The discharge pipe of a slurry pump, stainless and 76.1 mm outside, needs a bolted foot. It stands on the pump's outlet, an oval face with two M10 threads 110 mm apart, centred on the pipe's axis; the oval is 100 mm across its middle and 26 mm across each ear. A rubber gasket of the same oval, with a 70 mm bore, lies between, squeezed from 2.5 to 2 mm on washers round the bolts, which are M10 × 25 and enter a 14 mm thick casing flange. The pressure is 3 bar, and may reach out under the gasket to a diameter of 100 mm. The pipe is welded in, stopping 3 mm short of the joint face. Fifty a year, for use under water.

Pressure over the full 100 mm circle gives 0.3 × π × 100² / 4 = 2.4 kN, or 1.2 kN a bolt. The flange follows the pump's oval so that the gasket is backed out to its edge. Only its innermost 3.5 mm, inside the flange's bore, lies free.

I drew 16 mm of stainless 304, the pipe's own metal. Across the bore 23 mm of plate is left. Each half's load acts about 24 mm from the middle and its bolt 55 mm, so the stress there is 1,200 × 31 / (23 × 16² / 6) = 38 MPa, before the welded pipe helps. The gasket loads the plate more than the water does. Rubber of 60 Shore, squeezed by a fifth, pushes back with about 3 MPa on some 3,800 mm². That is 5.7 kN on each half, about 32 mm from the middle, and adds 5,700 × 23 / (23 × 16² / 6) = 134 MPa. Together they make 172 MPa, which is under 304's yield of about 210 MPa even without the pipe. A plate of 10 mm would bear the water alone, but with the gasket it would reach (1,200 × 31 + 5,700 × 23) / (23 × 10² / 6) = 439 MPa without the pipe's help, twice its yield.

This thickness needs longer bolts, since M10 × 25 would reach only 25 − 16 − 2 = 7 mm into the casing. I ask the pump's designer for M10 × 30, which reach 30 − 16 − 2 = 12 mm into its 14 mm.

The bore is 77 mm. One of 76.3 mm would be too tight: a pipe sold as 76.1 mm may measure 0.5 mm more, and would not go in. The weld still bridges the wider gap. The bolt holes are 11 mm and leave about 11 mm of metal to the bore. The whole outline is one laser cut.

CAD program (OpenSCAD, mm):

```openscad
// Pipe flange.

$fn = 192;

eps = 0.01;

CLEAR_10 = 11;  // M10, ISO 273 medium
OUTLET_FLANGE = [100, 110, 26];
PIPE_D = 76.1;
PIPE_PLAY = 0.9;  // the pipe may measure 0.5 more than its nominal size
PIPE_FLANGE_T = 16;  // bears the gasket's push as well as the water's

// Evenly spaced places on a pitch circle.
module ring_of(count, circle, start = 0) {
    for (k = [0 : count - 1])
        rotate([0, 0, start + 360 * k / count])
            translate([circle / 2, 0, 0])
                children();
}

module bore(d, length) {
    translate([0, 0, -eps])
        cylinder(d = d, h = length + 2 * eps);
}

// A two-bolt flange along x: a round middle, and tangents to an ear at each end.
module oval(d, span, ear) {
    hull() {
        circle(d = d);
        for (x = [span / 2, -span / 2])
            translate([x, 0])
                circle(d = ear);
    }
}

module outlet_flange(hole, t, bolt) {
    difference() {
        linear_extrude(height = t)
            oval(OUTLET_FLANGE[0], OUTLET_FLANGE[1], OUTLET_FLANGE[2]);
        bore(hole, t);
        ring_of(2, OUTLET_FLANGE[1])
            bore(bolt, t);
    }
}

outlet_flange(PIPE_D + PIPE_PLAY, PIPE_FLANGE_T, CLEAR_10);
```
